- Hand grip of a 1,000 V DC circuit breaker. It also shuts the cover's window against the live mechanism below.
- Datum: pivot axis, along x; z up, y along the window, mm.
- Fixed to a live steel yoke, onto which it slides sideways. The yoke's top plate is 26 × 1.5, underside at z 49.5, on a 19 wide neck; a spring hook stands 3.3 above it, 14 wide along y.
- The yoke swings from +3° (off, toward −y) to −16.5° (on).
- Cover window: 15 wide, from y −13 to +22. The cover's underside over the handle is at z 57.8, its top at z 63.
- Below the cover, 29.1 is free along x.
- At least 14 of creepage from window to yoke.
- Hand force 60 N at the tip; arcs are broken nearby.
- 2,000 a year.

Live steel lies just below a finger-sized opening, so the handle carries its own shutter. A curved skirt, 57.3 mm in radius and 60° long, runs under the cover. At both ends of the swing it still overlaps the window by about 2 mm. It is 28.6 mm wide, so the surface path runs 6.8 mm out, about 2 mm round the edge and 7.3 mm back to the hub: 16 mm.

The grip leans 2° from the yoke. Upright, it would foul the window's edge at on.

It is 14 × 10 mm and 77.5 mm long from the pivot, which leaves 12 to 14 mm above the cover to hold. At the skirt, 60 N on a 20 mm lever give only 5 MPa. The weakest place is beside the grip, where the hook's room leaves a wall of 2.6 mm. There 60 N, 27 mm above the yoke's plate, bear on the plate's two edges, 23 mm apart, with 70 N each. On a 9 mm lever and a section of 14 × 2.6 mm, that gives about 40 MPa, under half of the 90 MPa or so that BMC stands in bending.

BMC, pressed in a heated mould, is a thermoset and doesn't melt near arcs. The mould parts on the middle plane. The slot for the yoke's plate runs straight along x, with room for the hook above it, so no slides are needed.

At the middle plane, where the slot is lowest, it is 1.7 mm high, 0.2 mm more than the plate's thickness: its roof over the plate is at z 51.2. In a slot of 1.5 mm, a plate 0.1 mm over size wouldn't slide in, and the glue would have no room there. Here such a plate still leaves 0.1 mm for the glue.

The part in build123d (millimetres):

```python
"""Breaker handle. It slides onto the yoke's web from the side and is bonded there; its skirt runs under the cover and caps the live mechanism."""

import math
from build123d import *

HANDLE_L = 77.5
HANDLE_W = 14
HANDLE_T = 10
HANDLE_DRUM = 57.3
GRIP_LEAN = 2
HANDLE_DRAFT = 1
SKIRT_W = 28.6
SKIRT_T = 2.3
SKIRT_ARC = 60
LINK_T = 1.5
LINK_GAP = 0.2
YOKE_L = 49.5
YOKE_WEB = 26
YOKE_NECK = 19
MAIN_SPRING = (2.8, 14)
RIGHT = (1, 0, 0)


def flipped(points):
    """The mirror image of a line of points."""
    return [(-x, y) for x, y in reversed(points)]


def both_sides(points):
    """A line of points on the right, carried on by its mirror image."""
    return [*points, *flipped(points)]


def turned(point, angle, about=(0, 0)):
    """A point (y, z), given from a pivot, after a turn about that pivot."""
    (y, z), turn = point, math.radians(angle)
    return about[0] + y * math.cos(turn) - z * math.sin(turn), about[1] + y * math.sin(turn) + z * math.cos(turn)


edge, lip, hook, under = YOKE_WEB / 2 + LINK_GAP, YOKE_NECK / 2 + 0.5, MAIN_SPRING[1] / 2 + 1.6, HANDLE_DRUM - SKIRT_T
grip = [(HANDLE_T / 2, under + 1), (HANDLE_T / 2, HANDLE_L - 1.2), (HANDLE_T / 2 - 1.2, HANDLE_L)]
hub = [(edge + 2.5, YOKE_L - 1.5), (edge + 2.5, under - 1)]
roof = YOKE_L + LINK_T + LINK_GAP  # leaves play and room for glue over the yoke's plate
slot = [(lip, 0), (lip, YOKE_L), (edge, YOKE_L), (edge, roof), (hook, roof), (3, under - 0.4)]
with BuildPart() as skirt:
    with BuildSketch(Plane.YZ):
        Circle(HANDLE_DRUM)
        Circle(under, mode=Mode.SUBTRACT)
        Polygon((0, 0), *[turned((0, 2 * HANDLE_DRUM), GRIP_LEAN + s * SKIRT_ARC / 2) for s in (-1, 1)], align=None, mode=Mode.INTERSECT)
    extrude(amount=SKIRT_W / 2, dir=RIGHT)
    draft(skirt.faces().filter_by(Axis.X, reverse=True), neutral_plane=Plane.YZ, angle=HANDLE_DRAFT)
with BuildPart() as handle:
    with BuildSketch(Plane.YZ):
        Polygon(*hub, *[turned(corner, GRIP_LEAN) for corner in both_sides(grip)], *flipped(hub), align=None)
        Polygon(*both_sides(slot), align=None, mode=Mode.SUBTRACT)
    extrude(amount=HANDLE_W / 2, dir=RIGHT)
    draft(handle.faces().filter_by(Axis.X, reverse=True), neutral_plane=Plane.YZ, angle=HANDLE_DRAFT)
    add(skirt.part)
    mirror(about=Plane.YZ)

result = handle.part
```
